Four battery modules of 12 kg each ride on this deck in the dry section of an underwater vehicle: two on top, two hanging below. Stations are mm aft of the nose; y is measured from the middle.

Each module is 355 × 151 × 108 mm, with four M6 screws on 335 × 130 mm that reach 9 mm into the deck. The upper ones centre on stations 1513 and 1876, the lower on 1527 and 1890. The lower ones can sink 2.2 mm before the plugs under them touch the hull, and the frames' play in the hull can take up to 1 mm of that. A 1.3 kg junction box stands on top at 1266, on four M4 screws (68 × 120 mm). Three 14 mm plugs under it point down through the deck at y = −30, 0 and 30.

Plastic frames carry the deck's ends in slots cut to suit it, with floors at 1218 and 2073. M5 screws come through them at y = −80, 0 and 80. Cables run beyond y = ±110. Handling shocks reach 3 g. Dry air; twelve a year; keep it light.

A flat plate serves both faces at once. It is 6061-T6, 10 mm thick, which takes the full 9 mm of the module screws and leaves room for M5 threads in its ends. Laser cutting makes the outline; the holes are then drilled and tapped.

It measures 855 × 210 mm and stays 5 mm inside the cable space. Upper and lower modules are offset by 14 mm, so their M6 holes stay apart with 8 mm of metal between them.

Two windows of 290 × 140 mm under the modules save 2.2 kg. At 3 g the load is 1.45 kN, or up to 172 N·m at mid-length, since the modules leave the fore end almost bare. The 70 mm of plate beside a window would see 147 MPa on its own, against a yield of about 240. The modules, screwed down at both ends of each window, also stiffen it there.

The plate alone is strong enough but not stiff enough: on its own it would sag about 8 mm at rest and 25 mm at 3 g, where the lower modules have 2.2 mm to the hull at most, and how much the modules' cases hold back isn't known. So a 50 × 8 mm aluminium bar, 847 mm long, stands on edge under each long side at y = ±85. It fits between the frames, clear of the lower modules and of the screws that hold the frame to its posts. The bars are pieces of their own: six countersunk M4 × 20 screws go down through the plate into each, in threads 12 mm deep in its upper edge. They go on first, since the junction box covers two of the screws.

The bars' own 167,000 mm⁴, without the plate's help, keep the sag at 3 g to about 1.1 mm. With the frames' 1 mm of play that makes 2.1 of the 2.2 mm; the screws' grip between bar and plate leaves more.

The two bars add 1.8 kg, and the vehicle floats with only 1.5 kg to spare. The ballast's designer is asked to take as much out: 1.3 kg under the payload deck and 0.5 kg under the control deck, which keeps the trim. A payload that takes the fore ballast's place can then weigh 18.7 kg instead of 20.

Three 20 mm holes pass the junction box's plugs.

CAD program (FreeCAD, mm):

```python
"""Battery deck."""

import FreeCAD as App
import Part
from FreeCAD import Vector

BULKHEAD_X = (550, 1150, 2140, 3040)  # nose, payload, battery and wet section each end at one
WEB_T = 20
POST_L = 46
FRAME_T = 15
FRAME_SLOT = 3
FRAME_CLEAR = 55
DECK_W = 210
DECK_T = 10
DECK_SCREW_Y = (-80, 0, 80)
STIFFENER_Y, STIFFENER_SCREWS = 85, range(-400, 401, 160)  # a 50 x 8 bar on edge under each long side of the battery deck; its screws from the deck's middle
MODULE_HOLES = (335, 130)
MODULE_X, MODULE_STAGGER = (1513, 1876), 14
EAR_L = 12
PLUG = (14, 10)
METRIC = {4: (0.7, 4.5, 7), 5: (0.8, 5.5, 8.5), 6: (1, 6.6, 10)}
SUNK = 0.3  # how far a countersunk head lies under its face

UP = Vector(0, 0, 1)


def corners(length, width):
    return [(i * length / 2, j * width / 2) for i in (-1, 1) for j in (-1, 1)]


def tapped(m, place, out, depth, through=False):
    """The place lies on the surface, out points out of the work. A thread is drawn at its major diameter."""
    into = out * -1
    mouth = place + out * 0.5
    if through:
        return Part.makeCylinder(m / 2, depth + 1, mouth, into)
    pitch = METRIC[m][0]
    core = round(m - pitch, 1) / 2
    drill_depth = depth + 2 * pitch
    thread = Part.makeCylinder(m / 2, depth + 0.5, mouth, into)
    run_out = Part.makeCylinder(core, 2 * pitch, place + into * depth, into)
    tip = Part.makeCone(core, 0, 0.6 * core, place + into * drill_depth, into)
    return thread.fuse([run_out, tip])


def sunk_clearance(m, x, y):
    """A countersunk hole down through the deck."""
    r = METRIC[m][1] / 2
    sink = 2.24 * m + 2 * SUNK
    sink_z = DECK_T / 2 + r - sink / 2
    bottom = -DECK_T / 2 - 0.5
    shank = Part.makeCylinder(r, sink_z - bottom, Vector(x, y, bottom))
    head = Part.makeCone(r, sink / 2 + 1, DECK_T / 2 + 1 - sink_z, Vector(x, y, sink_z))
    return shank.fuse(head)


# junction box: middle, length and width, and its plugs that go through the deck
BOX_X, BOX_SIZE = 1266, (56, 204)
BOX_PLUGS = {"module 3": (0, 30), "module 4": (0, -30), "leak": (0, 0)}

FRAME_AT = WEB_T / 2 + POST_L  # from the middle of the bulkhead that carries the rack
SLOT_FLOOR = FRAME_T - FRAME_SLOT
START = BULKHEAD_X[1] + FRAME_AT + SLOT_FLOOR
END = BULKHEAD_X[2] - FRAME_CLEAR - SLOT_FLOOR
DECK_WINDOWS = [(x + MODULE_STAGGER / 2, 0, 290, 140) for x in MODULE_X]  # middle, length, width
MODULES = [*MODULE_X, *(x + MODULE_STAGGER for x in MODULE_X)]


def deck_openings():
    openings = []
    for x, y, length, width in DECK_WINDOWS:
        window = Part.makeBox(length, width, DECK_T + 2, Vector(x - length / 2, y - width / 2, -DECK_T / 2 - 1))
        upright = [e for e in window.Edges if e.BoundBox.ZLength > DECK_T]
        openings.append(window.makeFillet(12, upright))
    for dx, dy in BOX_PLUGS.values():
        openings.append(Part.makeCylinder(PLUG[0] / 2 + 3, DECK_T + 2, Vector(BOX_X + dx, dy, -DECK_T / 2 - 1)))
    return openings


def deck_holes():
    """Tapped holes for all that the deck carries, and for the frames on its ends."""
    length, width = BOX_SIZE
    spots = {
        4: [(BOX_X + dx, dy) for dx, dy in corners(length + EAR_L, min(width - 20, 120))],
        6: [(x + dx, dy) for x in MODULES for dx, dy in corners(*MODULE_HOLES)],
    }
    holes = [tapped(m, Vector(x, y, DECK_T / 2), UP, DECK_T, through=True) for m, at in spots.items() for x, y in at]
    for y in DECK_SCREW_Y:
        holes.append(tapped(5, Vector(END, y, 0), Vector(1, 0, 0), 15))
        holes.append(tapped(5, Vector(START, y, 0), Vector(-1, 0, 0), 15))
    # flush, as the junction box stands on two
    holes += [sunk_clearance(4, (START + END) / 2 + dx, side * STIFFENER_Y) for dx in STIFFENER_SCREWS for side in (-1, 1)]
    return holes


deck = Part.makeBox(END - START, DECK_W, DECK_T, Vector(START, -DECK_W / 2, -DECK_T / 2))
deck = deck.cut(deck_openings())
deck = deck.cut(deck_holes())

result = deck
Part.show(result)
```
